A pair of arms swings on a shaft through 191 degrees. One piece must end the swing both ways and hold the light barrier that finds its home position.

Datum: x along the shaft, from a plane 82 mm right of the carriage's middle; y from the carriage's front; z from the underside of its base, base top at 1.52.

- Shaft axis at y 26, z 34. Shaft and hose sweep a 12 mm radius.
- A plastic rib on the shaft, 34 degrees wide, reaches from x −1.5 to 3 at 12.5 to 14.8 mm radius. It must be stopped at 29 and at 254 degrees, counted from +y toward +z, and is free between them through the top.
- Stop load: 3.7 N m if the arms drop.
- Light barrier, 22 × 24 × 7 mm, hangs with its top at z 42: M3 screw at x 13, y 59; 2 mm peg at x 19, y 63.5.
- M3 base studs at (−16, 19.5) and (−9, 66).

Quantity: 1,000 a year.

The stop angles and the sensor must agree, so both belong to one piece. It is 1.52 mm DC01, laser cut, bent into a Z and zinc plated.

The upright wall is cut away round the shaft to a 12.5 mm cradle. Its two ends, radial edges at 29 and 254 degrees, are the stops. The laser cuts them with the rest of the outline, so no separate stops need fitting or setting. They run out to 17.5 mm, past the rib's 14.8.

A drop puts 3.7 / 0.01365 = 270 N on an edge. Over 2.3 × 1.52 mm that is 77 MPa, which the steel stands; the plastic rib is the softer partner. The force acts along the wall's plane, where sheet is stiff.

The foot turns toward −x, over the studs, and has round holes, since nothing here needs adjusting. The shelf turns the other way at z 42. The light barrier hangs under it by one screw, and a 2.2 mm hole for its peg keeps it from turning.

CAD program (FreeCAD, mm):

```python
"""Sensor bracket. x = 0 is the wall's face on the foot's side. The two ends of its cradle are the stops of the swing."""

import FreeCAD as App
import Part
from FreeCAD import Vector
from math import cos, radians, sin, tan

T = 1.52  # thickness of the sheet
BEND_R = 1.5
OUT = BEND_R + T  # from an outside corner to the end of its bend
DECK = T  # top of the base
WALL_FOOT = DECK + OUT  # where a bracket's wall leaves its bend
M3_CLEAR = 3.4


def polar(start, length, angle):
    return start[0] + length * cos(radians(angle)), start[1] + length * sin(radians(angle))


ARM_AXIS = (26, 34)
ARM_LEAN = 40  # back from upright
ARM_HEADING = 90 - ARM_LEAN
SWING_BACK, SWING_FORWARD = 63, 128  # from upright to the stops
SWING_RANGE = [ARM_LEAN - SWING_BACK, ARM_LEAN + SWING_FORWARD]
STOP_RIB = (2, 36)
CRADLE_R = 12.5
SENSOR_SHELF_Z = 42
SENSOR_STUDS = [(-16, 19.5), (-9, 66)]
SENSOR_SCREW = (13, 59)
FORK_PEG, FORK_PEG_D = (19, 63.5), 2  # keeps the home fork from turning


def outline(*corners):
    """A face through (x, y) corners; a third number rounds that corner."""
    points = [Vector(corner[0], corner[1], 0) for corner in corners]
    turns = []
    for i, corner in enumerate(corners):
        point = points[i]
        if len(corner) == 3:
            radius = corner[2]
            back = (points[i - 1] - point).normalize()
            ahead = (points[(i + 1) % len(points)] - point).normalize()
            half = back.getAngle(ahead) / 2
            middle = point + (back + ahead).normalize() * (radius / sin(half) - radius)
            reach = radius / tan(half)
            turns.append([point + back * reach, middle, point + ahead * reach])
        else:
            turns.append([point])
    edges = []
    for i, turn in enumerate(turns):
        edges.append(Part.LineSegment(turns[i - 1][-1], turn[0]).toShape())
        if len(turn) == 3:
            edges.append(Part.Arc(*turn).toShape())
    return Part.Face(Part.Wire(edges))


def fold(start, end, first, second, thick=T):
    """A right-angle bend along the outside corner from start to end, whose legs leave toward first and second."""
    start, end = Vector(*start), Vector(*end)
    out = BEND_R + thick
    center = start + (first + second) * out
    middle = (first + second).normalize()
    quarter = Part.Wire([
        Part.Arc(center - first * out, center - middle * out, center - second * out).toShape(),
        Part.LineSegment(center - second * out, center - second * BEND_R).toShape(),
        Part.Arc(center - second * BEND_R, center - middle * BEND_R, center - first * BEND_R).toShape(),
        Part.LineSegment(center - first * BEND_R, center - first * out).toShape(),
    ])
    return Part.Face(quarter).extrude(end - start)


def drill(position, radius, z=0):
    """A cutter through a sheet whose underside is at z."""
    return Part.makeCylinder(radius, T + 2, Vector(position[0], position[1], z - 1))


X = Vector(1, 0, 0)
Z = Vector(0, 0, 1)

front, wall_front, shelf_front, rear, foot, shelf = 13, 45, 52, 75, 22, 23
top, horn = SENSOR_SHELF_Z + T, CRADLE_R + 5
back_stop, front_stop = (ARM_HEADING + swing + flank for swing, flank in zip(SWING_RANGE, STOP_RIB))

foot_plate = outline((-BEND_R, front), (-BEND_R, rear), (-foot, rear, 3), (-foot, front, 3)).extrude(Z * T)
foot_plate.translate(Z * DECK)
for stud in SENSOR_STUDS:
    foot_plate = foot_plate.cut(drill(stud, M3_CLEAR / 2, DECK))
foot_bend = fold((T, front, DECK), (T, rear, DECK), -X, Z)

# the wall is drawn flat, then stood up: its x turns to y, its y to z
wall = outline((front, WALL_FOOT), (rear, WALL_FOOT), (rear, top - OUT), (wall_front, top - OUT, 3), (*polar(ARM_AXIS, horn, back_stop), 1),
               ARM_AXIS, (*polar(ARM_AXIS, horn, front_stop), 1), (front, 9, 2)).extrude(Z * T)
wall = wall.cut(drill(ARM_AXIS, CRADLE_R))
wall.rotate(Vector(0, 0, 0), Vector(1, 1, 1), 120)

shelf_bend = fold((0, shelf_front, top), (0, rear, top), X, -Z)
shelf_plate = outline((OUT, shelf_front), (shelf, shelf_front, 2), (shelf, rear, 2), (OUT, rear)).extrude(Z * T)
shelf_plate.translate(Z * SENSOR_SHELF_Z)
shelf_plate = shelf_plate.cut(drill(SENSOR_SCREW, M3_CLEAR / 2, SENSOR_SHELF_Z))
shelf_plate = shelf_plate.cut(drill(FORK_PEG, FORK_PEG_D / 2 + 0.1, SENSOR_SHELF_Z))

bracket = foot_plate.multiFuse([foot_bend, wall, shelf_bend, shelf_plate]).removeSplitter()

result = bracket
Part.show(result)
```
